- Closes the underside of a robot's cast base, where cables lie in slack loops.
- Datum: the centre of the drum, with the connector box toward −x.
- It sits in a rebate 9 mm deep: a circle of radius 173 mm, joined to a tongue 159 mm wide that ends at x = −260.5 with 14 mm corners. The inner corners have 10 mm radius.
- The ledge is 11 mm wide and carries a foam seal, squeezed to 2 mm.
- M4 threads: eleven at radius 167.5 mm, every 30° from −150° to +150°; six more at (−190, ±74), (−238, ±74) and (−255, ±30).
- Nothing may stand below the foot. No load but resting cables.
- Must be earthed through its fixings. Damp floors, IP54. 300 a year.

Depth decides the thickness. Squeezed seal, plate and M4 cap head take 2 + 2.5 + 4 = 8.5 mm of the 9 mm rebate, so a 2.5 mm plate keeps the heads 0.5 mm clear of the stand.

It is flat, laser-cut from DC01 sheet, with no tooling. The outline follows the milled rebate 0.5 mm inside it, so the plate drops in whatever the tolerances of milling and laser cutting. Seventeen 4.5 mm holes match the threads. Round the drum they stand about 88 mm apart, close enough for a thin plate to hold soft foam down.

The finish is zinc plating instead of paint: it resists damp and still conducts under the screw heads, which earth the plate. Their threads carry locker, so that path is to be measured.

The model, in FreeCAD:

```python
"""Base floor."""

import math
import FreeCAD as App
import Part
from FreeCAD import Vector

CLEAR = {3: 3.4, 4: 4.5, 5: 5.5, 6: 6.6, 8: 9, 10: 11, 16: 18}
FLOOR = [(0, 0, 173), (-160, 89.5, -10), (-246.5, 65.5, 14), (-246.5, -65.5, 14), (-160, -89.5, -10)]  # rebate under drum and box, for the plate that closes them
FLOOR_T = 2.5
FLOOR_PLAY = 0.5
LEDGE = (11, 23, 42)
FLOOR_PITCH, FLOOR_BOX_HOLES = 30, [(-190, 74), (-238, 74), (-255, 30)]  # degrees between its screws round the drum, and those on each side of the box


def polar(r, degrees, u=0, v=0):
    return u + r * math.cos(math.radians(degrees)), v + r * math.sin(math.radians(degrees))


def arcs(outline):
    """Start, middle and end of each arc of an outline."""
    ways = []
    for (u, v, r), (p, q, s) in zip(outline, outline[1:] + outline[:1]):
        ways.append(math.degrees(math.atan2(q - v, p - u) - math.asin((s - r) / math.hypot(p - u, q - v))))
    out = []
    for (u, v, r), a, b in zip(outline, ways[-1:] + ways, ways):
        turn = (b - a) % 360 if r > 0 else -((a - b) % 360)
        out.append([Vector(*polar(r, a - 90 + turn * f, u, v), 0) for f in (0, 0.5, 1)])
    return out


def rim(outline):
    parts, edges = arcs(outline), []
    for (start, middle, end), following in zip(parts, parts[1:] + parts[:1]):
        edges += [Part.Arc(start, middle, end).toShape(), Part.LineSegment(end, following[0]).toShape()]
    return Part.Wire(edges)


def plate(outline):
    return Part.Face(rim(outline))


FLOOR_HOLES = [polar(FLOOR[0][2] - LEDGE[0] / 2, FLOOR_PITCH * k) for k in range(-5, 6)] + [(x, hand * y) for x, y in FLOOR_BOX_HOLES for hand in (-1, 1)]
FLOOR_OUTLINE = [(u, v, r - FLOOR_PLAY) for u, v, r in FLOOR]

piece = plate(FLOOR_OUTLINE).extrude(Vector(0, 0, FLOOR_T))
holes = [Part.makeCylinder(CLEAR[4] / 2, FLOOR_T + 2, Vector(x, y, -1)) for x, y in FLOOR_HOLES]

result = piece.cut(holes)
Part.show(result)
```
